The rear end of a survey aircraft's payload bay needs a cross frame inside the thin fuselage skin. Heights are from the ground and widths from the centre plane. The skin's inside is about 170 mm wide here and starts about 186 mm up.

A 3 mm tray lies at height 215 and ends on this frame with a tongue 56 mm wide. Two bearers, 3 mm thick and on edge at ±38 mm, support the tray, and their 8 mm deep tenons end here, just below height 215. Two 3 mm side panels end against the front face, 70 to 73 mm out, between heights 288 and 334. A hatch above needs the top open, and cables run aft through the middle. In a hard landing the tray puts 38 N on the frame. One goes in each aircraft, 150 a year.

Apart from the skin, everything that meets this frame is flat and comes square to it, so a flat sheet will do. I laser-cut it from 3 mm plywood, which is light, glues well and lets outline, mortises and openings come out in one cut.

The frame is a U. Below height 215 it is solid, and the tray's tongue rests on that sill. Above, a rim 14 mm wide follows the skin up both sides and stops at height 332, which leaves the hatch and the cables free. The outline stays 0.15 mm inside the skin at the rear face, for glue. The skin widens forward and the edge is cut square, so at the front face the gap grows to about 0.5 mm, and the glue must be one that fills it.

Two mortises, 3.2 mm wide, take the bearers' tenons with 0.1 mm of glue on each side. Each tenon presses with 19 N on 3 x 3 mm, about 2 MPa, which plywood carries easily. Two slots of 22 x 9 mm also pass through the sill.

The model, in build123d:

```python
"""Bay frame."""

import math
from bisect import bisect
from build123d import *

BOND = 0.1  # glue line
PLY = 3
HULL = [  # x, half width, back, belly
    (75, 38, 294, 218), (120, 58, 315, 208), (180, 79, 334, 198), (260, 98, 352, 188), (360, 108, 363, 181),
    (480, 108, 368, 180), (620, 100, 369, 180), (778, 84, 365, 186), (920, 66, 358, 199), (1060, 49, 351, 216),
    (1185, 37, 345, 241), (1320, 28, 339, 274), (1420, 21, 334, 298), (1464, 14, 329, 313)]
FULLNESS = [(75, 0), (170, 0.6), (280, 0.95), (450, 1), (780, 1), (1000, 0.75), (1200, 0.45), (1464, 0.4)]  # 0 round, 1 flat-backed
HULL_DRAFT = math.tan(math.radians(1.5))
SHELL = 1.25
LINING = SHELL + BOND  # where bonded flanges begin, under the outer surface
STRIP_WIDTH = 16
STRIP = 1
FLOOR_Z = 215
PANEL_Z = (288, 334)
FRAME_X = {"Nose": 248, "Front leg": 289, "Rear leg": 328, "Wing": 430, "Spar": 516, "Bay": 757, "Rear": 1010}
FRAME_WIDTH = 14
PACK_WAY = 77
TRAY_TONGUE = 32
BEARER_Y = 38
BEARER_TENON = 8
Z = Vector(0, 0, 1)
CUT, KEEP = Mode.SUBTRACT, Mode.INTERSECT


def outline(corners, grow=0):
    """A face through anticlockwise corners (x, y, radius), moved outward by grow."""
    points, ends = [Vector(c[0], c[1]) for c in corners], []
    for k, corner in enumerate(corners):
        a, b = (points[k] - points[k - 1]).normalized(), (points[(k + 1) % len(points)] - points[k]).normalized()
        turn = math.atan2(a.cross(b).Z, a.dot(b))
        out = (a + b).cross(Z).normalized()
        point = points[k] + out * (grow / math.cos(turn / 2))
        radius = max(corner[2] + grow * math.copysign(1, turn), 0.5) if len(corner) > 2 and corner[2] else 0
        reach = radius * abs(math.tan(turn / 2))
        ends.append((point - a * reach, a, point + b * reach))
    edges = []
    for k, (start, heading, end) in enumerate(ends):
        edges.append(Edge.make_line(ends[k - 1][2], start))
        if (end - start).length > 1e-6:
            edges.append(Edge.make_tangent_arc(start, heading, end))
    return Face(Wire(edges))


def fair(rows):
    """A natural cubic spline through rows (x, values...), as a function of x."""
    xs, count = [r[0] for r in rows], len(rows)
    steps = [b - a for a, b in zip(xs, xs[1:])]
    columns = []
    for values in list(zip(*rows))[1:]:
        lean, rest, bends = [0] * count, [0] * count, [0] * count
        for i in range(1, count - 1):
            pivot = 2 * (steps[i - 1] + steps[i]) - steps[i - 1] * lean[i - 1]
            kink = (values[i + 1] - values[i]) / steps[i] - (values[i] - values[i - 1]) / steps[i - 1]
            lean[i], rest[i] = steps[i] / pivot, (6 * kink - steps[i - 1] * rest[i - 1]) / pivot
        for i in range(count - 2, 0, -1):
            bends[i] = rest[i] - lean[i] * bends[i + 1]
        columns.append((values, bends))

    def value(x):
        i = min(max(bisect(xs, x) - 1, 0), count - 2)
        b = (x - xs[i]) / steps[i]
        a = 1 - b
        return [a * v[i] + b * v[i + 1] + ((a ** 3 - a) * m[i] + (b ** 3 - b) * m[i + 1]) * steps[i] ** 2 / 6 for v, m in columns]
    return value


def spline(points, ends=None):
    return Edge.make_spline(points, ends, parameters=list(range(len(points))), scale=False)


def closed(edge, *corners):
    """An edge closed by straight lines through corners."""
    points = [edge @ 1, *corners, edge @ 0]
    return Wire([edge, *(Edge.make_line(a, b) for a, b in zip(points, points[1:]))])


hull_row, fullness = fair(HULL), fair(FULLNESS)


def hull_point(x, turn, inset=0):
    """(y, z) on the right half at station x; turn runs from 0 on the back to pi on the belly."""
    def outer(x, turn):
        (half, back, belly), full = hull_row(x), max(fullness(x)[0], 0)
        widest = belly + (back - belly) * (0.5 + 0.1 * full)
        power, high = (2 + 1.4 * full, back - widest) if math.cos(turn) > 0 else (2 + 0.7 * full, widest - belly)
        reach = (abs(math.sin(turn)) ** power + abs(math.cos(turn)) ** power) ** (-1 / power)
        y = half * reach * math.sin(turn)
        return y, widest + (high - HULL_DRAFT * y) * reach * math.cos(turn)
    (y, z), (y0, z0), (y1, z1) = outer(x, turn), outer(x, turn - 1e-4), outer(x, turn + 1e-4)
    run = math.hypot(y1 - y0, z1 - z0)
    ny, nz = (z0 - z1) / run, (y1 - y0) / run
    ya, za = outer(x + 0.01, turn)
    depth = inset * math.hypot(1, ((ya - y) * ny + (za - z) * nz) / 0.01)
    return y - ny * depth, z - nz * depth


def hull_height(x, y=0, side=1):
    """Height of the back (side 1) or the belly (side -1) above (x, y)."""
    low, high = 0, math.pi / 2
    for _ in range(30):
        turn = (low + high) / 2
        point = hull_point(x, turn if side > 0 else math.pi - turn)
        low, high = (turn, high) if point[0] < abs(y) else (low, turn)
    return point[1]


def hull_section(x, inset, half=False):
    points = [Vector(x, *hull_point(x, math.pi * k / 16, inset)) for k in range(17)]
    for k in (0, -1):
        points[k] = Vector(x, 0, points[k].Z)
    out, back = Vector(0, 1, -HULL_DRAFT), Vector(0, -1, -HULL_DRAFT)
    right = spline(points, [out * points[1].Y, back * points[-2].Y])
    if half:  # runs on past the seam, with its draft
        return closed(right, points[-1] + back * 8, points[0] - out * 8)
    return Wire([right, right.mirror(Plane.XZ)])


def hull_face(x, inset):
    """A cross section, to be sketched on Plane.YZ."""
    return Plane.YZ.to_local_coords(Face(hull_section(x, inset).moved(Pos(-x, 0, 0))))


def oblong(x, y, length, width, radius):
    return outline([(x + i * length / 2, y + j * width / 2, radius) for i, j in ((-1, -1), (1, -1), (1, 1), (-1, 1))])


def frame_face(name, inset=0):
    """The smaller of the fuselage's sections at a frame's two faces."""
    x = FRAME_X[name]
    return hull_face(x if hull_row(x)[0] < hull_row(x + PLY)[0] else x + PLY, LINING + 0.05 + inset)


def strip_notch(name, side=-1):
    """Where a seam's strip passes a frame."""
    edge = side * (min(side * hull_height(FRAME_X[name] + step, STRIP_WIDTH / 2, side) for step in (0, PLY)) - LINING - STRIP - 0.25)
    return oblong(0, edge + side * 10, STRIP_WIDTH + 0.4, 20, 0)


name = "Bay"
top = PANEL_Z[1] - 2
sill = 0

with BuildPart() as frame:
    with BuildSketch(Plane.YZ):
        add(frame_face(name))
        with BuildSketch(mode=Mode.PRIVATE) as window:
            if name == "Spar":
                add(oblong(0, FLOOR_Z + 100, 2 * PACK_WAY, 200, 3))
            else:
                add(frame_face(name, FRAME_WIDTH))
                add(oblong(0, FLOOR_Z + sill + 100, 300, 200, 0), mode=KEEP)
        add(window.sketch, mode=CUT)
        add(oblong(0, top + 100, 300, 200, 0), mode=CUT)
        with Locations((-18, FLOOR_Z - 12), (18, FLOOR_Z - 12)):
            SlotOverall(22, 9, mode=CUT)
        if name != "Bay":
            add(strip_notch(name), mode=CUT)
        if name == "Spar":
            add([oblong(y, 255, 12, 44, 5) for y in (-89, 89)], mode=CUT)
        if sill:  # for a frame whose sill rises above the tray; this one's doesn't
            add(oblong(0, FLOOR_Z + (PLY + BOND) / 2, 2 * TRAY_TONGUE + 0.4, PLY + BOND, 0), mode=CUT)
            add([oblong(y, FLOOR_Z + sill / 2, 50, 12, 5) for y in (-40, 40)], mode=CUT)
        else:
            with Locations((-BEARER_Y, FLOOR_Z), (BEARER_Y, FLOOR_Z)):
                Rectangle(PLY + 2 * BOND, 2 * BEARER_TENON, mode=CUT)
    extrude(amount=PLY)

result = frame.part
```
